A steel bolt head pulls on a nylon jaw that has to tilt under it. The washer lies between them and slides over the nylon as the jaw leans.

- Bolt: M8; the head bears on a round collar 12.5 mm across.
- Nylon pad: a crown of 22 mm radius, 22.8 mm wide, split by a slot 8.9 mm wide and 22 mm long for the bolt.
- Tilt: 17.5° each way.
- Pull: 7.5 kN, held for twenty years outdoors.
- A round cover of 23 mm sits above; the washer should not stand out beyond it.
- Yearly need: 300,000.

The collar overlaps the slot by under 2 mm a side. Bearing directly on the nylon, it would touch about 3.6 mm of the crown's width; with a contact some 5 mm long, that means about 400 MPa. A 23 mm washer, as large as the cover allows, uses the crown's full width less the slot, about 14 mm. The pressure drops to roughly 100 MPa.

That holds only if the washer stays flat across the slot. It is therefore 1.6 mm carbon steel, hardened after stamping. Whether it dishes, and how far the nylon creeps, must be shown by an ageing test under load.

Both faces are plain, since it has to slide over the crown. The bore is 8.6 mm, an easy fit on the bolt. A compound die cuts bore and rim in one stroke, and zinc flake protects the steel.

The part in FreeCAD (millimetres):

```python
"""Washer."""

import FreeCAD as App
import Part
from FreeCAD import Vector

WASHER_D, WASHER_BORE, WASHER_T = 23, 8.6, 1.6

washer = Part.makeCylinder(WASHER_D / 2, WASHER_T)
washer = washer.cut(Part.makeCylinder(WASHER_BORE / 2, WASHER_T))

result = washer
Part.show(result)
```
